- Seat for the lower end of a coil spring that presses a drive tyre against a track.
- Spring: 8 mm wire, 50 mm outside, 34 mm inside, ends closed.
- Through the middle passes a vertical M16 threaded rod. A plain M16 nut, 24 mm across flats, pushes up from below and sets the spring.
- Force: 2.2 kN as set, up to 3.3 kN when the tyre rides over a track joint.
- The spring must stay centred on the rod and must not rub it.
- Room: a fixed plate stands 36 mm from the rod's axis.
- Outdoors, wet and salty; the nut is turned on it at service.
- Quantity: 12 yearly.

The nut pushes near the middle and the spring pushes back on a wider ring, so the piece is a small round plate in bending, with a step to centre the coil. At a dozen a year I turn it from S355 bar and have it zinc-plated.

The flange is 54 mm across, 2 mm beyond the spring all round, and 6 mm thick. The spring's force acts at a radius of 21 mm, 5 mm outside the step. At 3.3 kN the flange sees 6 x 3,300 x 5 / (2π x 16) / 6² = 27 MPa there, so it stays flat under the nut.

The step is 32 mm across and 8 mm high. It leaves 1 mm round it inside the coil and holds one full wire. The bore is 17 mm, so the cup slides on the M16 rod while the nut is turned. Small chamfers lead the spring on.

The model, in build123d:

```python
"""Spring cup."""

from build123d import *

SPRING_CUP = (54, 6, 32, 14, 17)
SHAFT_D = 35
KEY = (10, 8, 50, 5)
RIGHT = (1, 0, 0)
UP = (0, 0, 1)


def stepped(start, *steps, lead=1):
    """Outline (radius, z) of a shaft from its steps (diameter, end), with a lead-in on each free edge."""
    points, z = [], start
    for k, (d, end) in enumerate(steps):
        r = d / 2
        points += [(r - lead, z), (r, z + lead)] if k == 0 or steps[k - 1][0] < d else [(r, z)]
        points += [(r, end - lead), (r - lead, end)] if k == len(steps) - 1 or steps[k + 1][0] < d else [(r, end)]
        z = end
    return points


def bored(d, start, end, lead=1):
    """Outline of a plain bore with a lead-in at each mouth."""
    return [(d / 2 + lead, start), (d / 2, start + lead), (d / 2, end - lead), (d / 2 + lead, end)]


CUP_OUTSIDE, CUP_INSIDE = stepped(0, SPRING_CUP[:2], SPRING_CUP[2:4], lead=0.5), bored(SPRING_CUP[4], 0, SPRING_CUP[3], 0.5)


def rod(d, start, way, length, mode=Mode.ADD):
    """A cylinder from a point along a direction, in the part being built."""
    add(Solid.make_cylinder(d / 2, length, Plane(start, z_dir=way)), mode=mode)


def hole(d, start, way, depth):
    rod(d, start, way, depth, Mode.SUBTRACT)


def block(xs, ys, zs, radius=0, mode=Mode.ADD):
    """A box between two values on each axis, its edges rounded."""
    box = Solid.make_box(xs[1] - xs[0], ys[1] - ys[0], zs[1] - zs[0], Plane((xs[0], ys[0], zs[0])))
    add(box.fillet(radius, box.edges()) if radius else box, mode=mode)


def about(size, middle=0):
    return middle - size / 2, middle + size / 2


def keyway_top(bore, key):
    return bore / 2 + key[1] - key[3] + 0.3


def keyway(bore, key, zs):
    block((0, keyway_top(bore, key)), about(key[0]), zs, mode=Mode.SUBTRACT)


outside = CUP_OUTSIDE
inside = CUP_INSIDE
grooves = ()
recesses = ()
key_seats = ()
keyed = False
shaft = SHAFT_D
key = KEY

ends = outside[0][1], outside[-1][1]
with BuildPart() as part:
    with BuildSketch(Plane.XZ):
        Polygon(*outside, *reversed(inside or [(0, z) for z in ends]), align=None)
        for d, z0, z1 in grooves:
            Polygon((d / 2, z0), (d, z0), (d, z1), (d / 2, z1), align=None, mode=Mode.SUBTRACT)
    revolve(axis=Axis.Z)
    for d, z0, z1 in recesses:
        hole(d, (0, 0, z0), UP, z1 - z0)
    for z in key_seats:
        with BuildSketch(Plane((shaft / 2 - key[3], 0, z), x_dir=UP, z_dir=RIGHT)):
            SlotOverall(key[2], key[0])
        extrude(amount=key[1], mode=Mode.SUBTRACT)
    if keyed:
        keyway(shaft, key, ends)

result = part.part
```
